At the top of a fixed mast upright, this bracket holds a roller that steadies the moving stage from behind. Measure y rearward from the upright's rear flange and z from the roller's axis. The moving stage's rear face lies at y = 20, and the 62 mm roller runs on it with 0.2 mm of play, so its axis is at y = 51.2. The roller's stud is M24 x 1.5, in an eccentric collar 28 mm in diameter, 22 long, with 1 mm of throw; turning it sets the play. The roller overhangs to one side, its middle 28 mm from the bracket's, and pushes rearward with up to 10 kN. A side guide pad, y = 4 to 42 and z = -78 to -34, is held by two M5 screws at y = 32, z = -67 and -45. Two brackets per truck make 120 a year.

The collar sets the thickness. It is 22 mm long, so a 25.4 mm plate takes it whole and the stud's nut clamps on the plate, not on the collar. S355 welds well to a steel upright.

The bracket is cut by plasma and the seat is then bored to 28 mm, because the roller's play depends on it. The bore lies 1 mm below the roller's axis, so that in mid-setting a turn of the collar moves the roller to or from the track.

Strength follows easily. The edge on the flange is 158 mm long, and the overhang's 10 kN x 28 mm = 0.28 kN m bends it with about 17 MPa. That length also spans both roller and pad, so one plate carries both. Behind the bore 17 mm of steel remain. The lower corner is cut away where neither roller nor pad needs it. Two M5 threads take the pad.

The part in CadQuery (millimetres):

```python
"""Head bracket, drawn flat: x is the distance rearward from the upright's flange plus 1030, y the height from the roller's axis plus 2580, and z runs through the plate."""

import cadquery as cq

T25 = 25.4
MAST_Y = 900
CHANNEL = (130, 50, 15)  # depth, flange, wall
INNER_Y = 920
HEAD_ROLLER = (62, 29, 0.8)
HEAD_COLLAR = (28, 22, 1)
HEAD_PLAY = 0.2
HEAD_Y, HEAD_Z = INNER_Y + CHANNEL[0] + HEAD_PLAY + HEAD_ROLLER[0] / 2, 2580
PAD_Y = (1034, 1072)
PAD_Z = (2502, 2546)
PAD_SCREWS = [(1062, 2513), (1062, 2535)]

HEAD_SEAT = (HEAD_Y, HEAD_Z - HEAD_COLLAR[2])
bore = HEAD_COLLAR[0]

root, tip = MAST_Y + CHANNEL[0], HEAD_Y + HEAD_ROLLER[0] / 2
bracket = (
    cq.Workplane("XY")
    .polyline([(root, PAD_Z[0] - 10), (PAD_Y[1] + 15, PAD_Z[0] - 10), (tip, PAD_Z[1]), (tip, HEAD_Z + 30), (root, HEAD_Z + 70)])
    .close()
    .pushPoints([HEAD_SEAT])
    .circle(bore / 2)
    .pushPoints(PAD_SCREWS)
    .circle(5 / 2)
    .extrude(T25)
)

result = bracket
```
